Needed: 600 a year, to join a driven wheel's tread to its gearmotor. Datum: the gearmotor's output face, outward positive, in mm.

- Output face: 28 spigot, 5 high; six M8 threads on a 48 circle.
- Behind it, standing still: a 100 nose from -4 inward, screw heads out to 132 diameter up to -28.5, and a 200 disc up to -34.
- Tread: polyurethane, 180 across, from -28 to +22, to be moulded on. It must be no thicker than 8 over most of its width.
- Cap: 110 across, 12 thick, flush at +22, with a hollow underneath, 63 across and 9 deep, for screw heads. One kind is held by three M4 screws on a 73 circle, the other by magnets on an 87 circle.
- Load: 2.5 kN on the tread, 108 N m peak.
- Workshop staff change worn wheels from outside.
- Indoor floors, sometimes wet.

The gearbox nose takes up the middle of the wheel, so the hub is a cup: a 10 mm web on the output face and a rim reaching back round the nose. All of it is round, so it is turned from a sawn blank. C45 also gives the magnets something to hold.

The cup is 148 mm inside, 8 mm clear of the screw heads all round. The rim is 166 mm outside, which leaves 7 mm of tread. Two grooves, 4 wide and 1.5 deep, key the polyurethane. A step at the outer end lets it form a skirt.

The 28 mm bore centres the hub. Six M8 screws need to hold 108 / 0.024 = 4.5 kN by friction; at 15 kN each and 0.15 they hold 13.5. Their heads are reached from outside once the cap is out of its 110 x 12 recess. The hub is zinc-plated, but the rim stays bare for the tread's primer.

The model, in CadQuery:

```python
"""Wheel hub. z = 0 is the rim's inner end and +z points outward; the gearmotor's output face lies at z = 28."""

from math import cos, radians, sin
import cadquery as cq

CLEAR = {3: 3.4, 4: 4.5, 5: 5.5, 6: 6.6, 8: 9, 10: 11}  # clearance holes
TREAD_W = 50
HUB_D = 135
CAP_D = 110
CAP_T = 12
HUB_ROOM_D, HUB_ROOM, HUB_PILOT, HUB_PCD = 148, 28, 28, 48
RIM_D, RIM_W = 166, 45  # under the tread and behind its skirt, so that the polyurethane is thin enough to mould
HUB_GROOVES, HUB_GROOVE_W, HUB_GROOVE_D = (10, 32), 4, 163  # key the tread to the rim
CAP_PCD = 73


def polar(r, angle):
    return r * cos(radians(angle)), r * sin(radians(angle))


def ring_of(pcd, count, start=0):
    return [polar(pcd / 2, start + 360 * k / count) for k in range(count)]


HUB_BOLTS = ring_of(HUB_PCD, 6)
CAP_BOLTS = ring_of(CAP_PCD, 3, -90)
HUB_WEB = TREAD_W - CAP_T
HUB_RIM = [(r, z + dz) for z in HUB_GROOVES for r, dz in ((RIM_D / 2, 0), (HUB_GROOVE_D / 2, 0), (HUB_GROOVE_D / 2, HUB_GROOVE_W), (RIM_D / 2, HUB_GROOVE_W))]
HUB = [(HUB_PILOT / 2, HUB_ROOM + 0.8), (HUB_PILOT / 2 + 0.8, HUB_ROOM), (HUB_ROOM_D / 2, HUB_ROOM), (HUB_ROOM_D / 2, 1), (HUB_ROOM_D / 2 + 1, 0), (RIM_D / 2, 0),
       (RIM_D / 2, RIM_W - 1), (RIM_D / 2 - 1, RIM_W), (HUB_D / 2, RIM_W), (HUB_D / 2, TREAD_W), (CAP_D / 2 + 0.6, TREAD_W), (CAP_D / 2, TREAD_W - 0.6), (CAP_D / 2, HUB_WEB), (HUB_PILOT / 2, HUB_WEB)]

result = (
    cq.Workplane("XZ")
    .polyline(HUB[:6] + HUB_RIM + HUB[6:])
    .close()
    .revolve(360, (0, 0, 0), (0, 1, 0))
    .copyWorkplane(cq.Workplane("XY", origin=(0, 0, HUB_WEB)))
    .pushPoints(HUB_BOLTS)
    .hole(CLEAR[8])
    .pushPoints(CAP_BOLTS)
    .hole(4)
)
```
